The dust bin of a robot vacuum slides in from behind and must lock by itself. One finger presses the latch down 3 mm to free it. At worst someone lifts the loaded robot by the bin, 34 N.

Distances are behind the robot's centre, heights from the floor. On the robot a catch 20 mm wide hangs down to 66.3, with its inner face at 168.1. On the bin there is a pocket 33 wide from 153 to 168.3, with its floor at 44, open to the back. Slots beside it, 38 mm across in all, narrow to about 2.2 mm at the foot and run from 165.7 to 168.3. A 6 mm post stands at 159.5, 58 high, and takes a screw with a 9 mm washer. A spring 7.6 across and 12 long surrounds it from the floor up, 2.6 to 4.6 N. The lid's edge is at 162.8, from 63.4 up. Stay within 175. We make 200,000 a year.

It slides thousands of times without grease, so I mould it in acetal.

An upright plate carries a hook 16 mm wide, up to 68.8 high. That gives 2.5 mm of grip on the catch, and the 3 mm stroke clears it by 0.5. The 34 N acts about 2 mm above the hook's root: 68 / (16 × 1.9² / 6) = 7 MPa, well within acetal.

Ahead of the hook, two ribs form ramps of 36 degrees. As the bin goes in, the catch rides up them and presses the latch down, so it locks without a finger. They end at 163.4, just clear of the lid.

A 2 mm foot at 56 to 58 rests on the spring. Its 6.5 mm hole passes the post, and the washer holds it down. Runners 2 mm thick and 15 high guide the plate in the slots; they have no draft, so their feet keep about 0.1 mm of play on each face over the stroke. A lip at the bottom reaches to 172.5 for the finger.

The part in FreeCAD (millimetres):

```python
"""Bin latch."""

import math

import FreeCAD as App
import Part
from FreeCAD import Vector

WALL = 2
DRAFT, DEEP_DRAFT = 1, 0.6  # degrees: on walls to 20 deep, and on deeper ones
BOSS = 6
BIN_TOP = 66
ROOF_Z = 62
LATCH_W, LATCH_Y, LATCH_Z, LATCH_LIP_Y = 33, -168, 47, -172.5
LATCH_POST_Y = -159.5
LATCH_FOOT_Z = 58
LATCH_HOOK_TOP = 68.8
LATCH_RAMP = 4.6
LATCH_RUNNER = 2.2  # on each edge of the latch, in a slot of the bin
SIDES = (1, -1)


def raised(x0, x1, y0, y1, z0, z1, draft=0):
    """A rectangle extruded from z0 to z1, its walls leaning in toward z1. Walls to 3 deep need no draft."""
    lean = (z1 - z0) * math.tan(math.radians(draft))
    # a wedge narrows along +y, so it is made lying down and turned up to +z
    wedge = Part.makeWedge(x0, z0, -y1, -y1 + lean, x0 + lean, x1, z1, -y0, -y0 - lean, x1 - lean)
    return wedge.rotated(Vector(0, 0, 0), Vector(1, 0, 0), 90)


def along_x(points, x0, x1):
    """A closed outline in (y, z), extruded from x0 to x1."""
    corners = [Vector(x0, y, z) for y, z in points]
    return Part.Face(Part.makePolygon(corners + corners[:1])).extrude(Vector(x1 - x0, 0, 0))


back, foot = LATCH_Y + WALL, LATCH_FOOT_Z - WALL

plate = raised(0.4 - LATCH_W / 2, LATCH_W / 2 - 0.4, LATCH_Y, back + 0.3, LATCH_Z, BIN_TOP - 0.5, DEEP_DRAFT)

runners = []
for s in SIDES:
    x0, x1 = sorted((s * (LATCH_W / 2 - 1), s * (LATCH_W / 2 + LATCH_RUNNER)))
    runners.append(raised(x0, x1, LATCH_Y, back, LATCH_Z, ROOF_Z))

# the finger's lip
lip = Part.makeBox(LATCH_W - 1, back - LATCH_LIP_Y, WALL, Vector(0.5 - LATCH_W / 2, LATCH_LIP_Y, LATCH_Z))
front_corners = [
    e for e in lip.Edges
    if e.BoundBox.ZLength > WALL / 2 and abs(e.CenterOfMass.y - LATCH_LIP_Y) < 0.01
]
lip = lip.makeFillet(1.5, front_corners)

hook = along_x([
    (LATCH_Y + 0.2, BIN_TOP - 0.5),
    (back + 0.1, BIN_TOP - 0.5),
    (back + 0.1, BIN_TOP),
    (LATCH_Y + 0.8, LATCH_HOOK_TOP),
    (LATCH_Y + 0.2, LATCH_HOOK_TOP),
], -8, 8)

shelf = raised(0.8 - LATCH_W / 2, LATCH_W / 2 - 0.8, back - 1, LATCH_POST_Y + 6, foot, LATCH_FOOT_Z)

ramp = along_x([
    (LATCH_Y + 1, LATCH_FOOT_Z),
    (LATCH_Y + LATCH_RAMP + 0.1, LATCH_FOOT_Z),
    (LATCH_Y + LATCH_RAMP, BIN_TOP),
    (LATCH_Y + 0.8, LATCH_HOOK_TOP),
    (LATCH_Y + 0.5, BIN_TOP),
], -LATCH_W, LATCH_W)
ramps = []
for side in SIDES:  # ramps of 36 degrees: the robot's catch presses the latch down as the bin goes in
    x = side * 6.6
    rib = raised(x - WALL / 2, x + WALL / 2, LATCH_Y - 10, LATCH_Y + 10, LATCH_FOOT_Z, LATCH_HOOK_TOP, DEEP_DRAFT)
    ramps.append(ramp.common(rib))

latch = plate.multiFuse(runners + [lip, hook, shelf] + ramps).removeSplitter()
latch = latch.cut(raised(-LATCH_W, LATCH_W, back, 0, LATCH_Z, foot, DRAFT))
latch = latch.cut(Part.makeCylinder((BOSS + 0.5) / 2, WALL, Vector(0, LATCH_POST_Y, foot)))

result = latch.removeSplitter()
Part.show(result)
```
